A ram that drives six pipette pistons slides up and down on two pillars, which also tie the plate below it to the plate above. The lower plate has a seat 8.1 mm wide and 3 deep, and the pillar's foot in that seat is our zero; an M4 screw comes up through it and reaches 9 mm into the pillar. The upper plate's underside is at 86 mm, and its M4 screw reaches 10 mm down. The ram's bronze bush has a bore of 8.02 mm and is 20 mm long. Its lower end may go down to 11 mm and its upper end up to 57 mm, and the pillar has to end the stroke at both places. The drive can push with 280 N, half of it on each pillar. That makes 300 pillars a year, running dry in a lab instrument.

Running fit and squareness matter most. Stainless 303 bar is faced to 86 mm, grooved and tapped M4 at both ends, then ground to 7.98 mm. That leaves 0.04 mm in the bronze bush, enough to slide freely without letting the ram rock much.

The ends of the stroke are two retaining clips of 0.7 mm in grooves with a 6 mm root. The lower groove begins at 10.3 mm, which puts the clip's upper face at 11. The upper one begins at 57 mm. Clips keep the pillar one plain diameter, so it can be ground in one pass and the bush slides on from the end.

The weak section is the lower groove, because the 11.5 mm deep thread passes behind it and leaves a ring 1 mm thick. Its area is π/4 × (6² − 4²) = 15.7 mm², so 140 N gives 9 MPa. The screw ends at 9 mm, below the groove, and its tightening does not load that ring.

CAD program (build123d, mm):

```python
"""Pillar."""

import math
from build123d import *

LEAD_IN = 0.4  # chamfer at each end of the pillar
SLIDE_Z = (120, 203)
P_RANGE = (-25, 1)
PILLAR_D = 8
PILLAR_SEAT = (8.1, 3)
RAM_Z = (153, 173)
CLIP_T = 0.7
PILLAR_FOOT_Z = SLIDE_Z[0] - PILLAR_SEAT[1]
PILLAR_CLIP_Z = (RAM_Z[0] + P_RANGE[0] - CLIP_T - PILLAR_FOOT_Z, RAM_Z[1] + P_RANGE[1] - PILLAR_FOOT_Z)
PILLAR_GROUND_D = PILLAR_D - 0.02
PILLAR_THREAD_L = 11.5
PILLAR_L = SLIDE_Z[1] - PILLAR_FOOT_Z
PITCH = {2.5: 0.45, 3: 0.5, 4: 0.7, 5: 0.8, 6: 1, 8: 1.25}
ADD, CUT = Mode.ADD, Mode.SUBTRACT


def outline(corners):
    """A face from its corners: (u, v), or (u, v, radius) where the corner is rounded."""
    points, marks = [Vector(*c[:2]) for c in corners], []
    for k, (corner, p) in enumerate(zip(corners, points)):
        back, on = (points[k - 1] - p).normalized(), (points[(k + 1) % len(points)] - p).normalized()
        radius, half = corner[2] if len(corner) > 2 else 0, math.radians(back.get_angle(on)) / 2
        run = radius / math.tan(half)
        marks.append((p + back * run, p + (back + on).normalized() * (radius / math.sin(half) - radius), p + on * run) if radius else (p, p, p))
    arcs = [Edge.make_three_point_arc(*m) for m in marks if (m[0] - m[2]).length > 1e-6]
    lines = [Edge.make_line(a[2], b[0]) for a, b in zip(marks, marks[1:] + marks[:1]) if (a[2] - b[0]).length > 1e-6]
    return Face(Wire(arcs + lines))


def turned(profile, mode=ADD):
    """Revolves (radius, z) corners about z."""
    revolve(Plane.XZ * outline(profile), Axis.Z, mode=mode)


def shank(d, z0, z1, lead=LEAD_IN):
    """The corners of a pin with a lead-in at each end."""
    return [(0, z0), (d / 2 - lead, z0), (d / 2, z0 + lead), (d / 2, z1 - lead), (d / 2 - lead, z1), (0, z1)]


def sink(here, places, profile):
    """Cuts a hole of that (radius, z) profile at each place."""
    tool = Solid.revolve(Plane.XZ * outline([(0, profile[0][1]), *profile, (0, profile[-1][1])]), 360, Axis.Z)
    with Locations(*[here.inverse() * at for at in places]):
        add(tool, mode=CUT)


def tap(here, places, d, depth, through=False, start=0):
    """Tapped holes below the places; a blind one is drilled three pitches deeper."""
    core, pitch = d - PITCH[d], PITCH[d]
    sink(here, places, [(d / 2, -start), (d / 2, -start - depth)] + ([] if through else [(core / 2, -start - depth), (core / 2, -start - depth - 3 * pitch)]))


with BuildPart() as p:
    turned(shank(PILLAR_GROUND_D, 0, PILLAR_L))
    for z in PILLAR_CLIP_Z:  # DIN 6799 size 6
        turned([(3, z), (5, z), (5, z + CLIP_T + 0.05), (3, z + CLIP_T + 0.05)], CUT)
    tap(Pos(), [Rot(180, 0, 0), Pos(0, 0, PILLAR_L)], 4, PILLAR_THREAD_L)

result = p.part
```
